Sheets of this kind, 720,000 a year, are bonded into the 60 mm long stator core of a four-pole servo motor. A rotor of 50 mm diameter turns inside at up to 4000 rpm, so the field alternates at 133 Hz; it puts about 0.82 T into the gap over 72° of each pole. Twelve coils, each of 24 turns of two 0.75 mm wires, are drawn in from the bore, with one coil side to a slot and film insulation round it. The core sits in an aluminium housing with a bore of 92.000 to 92.035 mm, which may reach 95 °C, and must hold 7.35 N m there without turning. All sheets must line up in angle, both with each other and with the housing.

Twelve coils have 24 sides, hence 24 slots. At this number a die is the only sensible process, and 0.5 mm M400-50A suits 133 Hz.

The 51 mm bore leaves 0.5 mm of air. One tooth pitch there is 6.68 mm, so parallel teeth of 3.4 mm carry 0.82 × 6.68 / 3.4 = 1.6 T. The slots end 8.2 mm inside the rim, and this back iron also works at about 1.6 T. Slot mouths of 2 mm let the wires through, and round bottoms suit the film.

The outside is 92.18 mm, held to ±0.015 mm, so the core is 0.13 to 0.195 mm tight in its housing. At 95 °C about 0.05 mm is left, and the fit needs no key. A keyway 3.2 mm wide in the rim only lines the sheets up in the jigs. It lies behind a tooth, where there is more iron than behind a slot.

The model, in FreeCAD:

```python
"""Stator lamination."""

import math
import FreeCAD as App
import Part
from FreeCAD import Vector

STATOR_D, STATOR_BORE, STATOR_SHRINK = 92, 51, 0.18
SHEET_T = 0.5
SLOTS = 24
SLOT_ANGLE = 360 / SLOTS
TOOTH_W, SLOT_MOUTH = 3.4, 2
SLOT_LIP_R, SLOT_NECK_R, SLOT_END_R = 26.3, 27.2, 35  # the last is the centre of the round bottom
KEYWAY_W, KEYWAY_DEPTH = 3.2, 2.1  # lines the sheets up in the stacking jig, and clocks the stack in the shrinking jig

ORIGIN, Z = Vector(0, 0, 0), Vector(0, 0, 1)


def polar(radius, angle):
    return radius * math.cos(math.radians(angle)), radius * math.sin(math.radians(angle))


def lean(height, angle):
    return height * math.tan(math.radians(angle))


def slot_half_width(x):
    """Half the width of a slot between parallel teeth, x from the axis along the slot's middle."""
    return lean(x, SLOT_ANGLE / 2) - TOOTH_W / 2 / math.cos(math.radians(SLOT_ANGLE / 2))


def slot_radius(centre):
    """Of the circle about x = centre that touches both teeth."""
    return slot_half_width(centre) * math.cos(math.radians(SLOT_ANGLE / 2))


def slot_outline():
    neck, mouth, inside = slot_half_width(SLOT_NECK_R), SLOT_MOUTH / 2, STATOR_BORE / 2 - 1
    r = slot_radius(SLOT_END_R)
    dx, dy = polar(r, 90 + SLOT_ANGLE / 2)
    upper = [(SLOT_END_R + dx, dy), (SLOT_NECK_R, neck), (SLOT_LIP_R, mouth), (inside, mouth)]
    points = [Vector(x, y, 0) for x, y in upper] + [Vector(x, -y, 0) for x, y in reversed(upper)]
    end = Part.Arc(points[-1], Vector(SLOT_END_R + r, 0, 0), points[0]).toShape()
    return Part.Face(Part.Wire(Part.makePolygon(points).Edges + [end]))


# the seams of the two cylinders lie where the keyway and a slot cut them away
disc = Part.makeCylinder((STATOR_D + STATOR_SHRINK) / 2, SHEET_T).rotated(ORIGIN, Z, 90)
bore = Part.makeCylinder(STATOR_BORE / 2, SHEET_T).rotated(ORIGIN, Z, SLOT_ANGLE / 2)

slot = slot_outline().extrude(Vector(0, 0, SHEET_T))
slots = [slot.rotated(ORIGIN, Z, (i + 0.5) * SLOT_ANGLE) for i in range(SLOTS)]

keyway = Part.makeBox(KEYWAY_W, 2 * KEYWAY_DEPTH, SHEET_T, Vector(-KEYWAY_W / 2, STATOR_D / 2 - KEYWAY_DEPTH, 0))
keyway = keyway.makeFillet(0.4, [e for e in keyway.Edges if e.BoundBox.ZLength > SHEET_T / 2])

sheet = disc.cut(bore).cut(slots + [keyway])

result = sheet
Part.show(result)
```
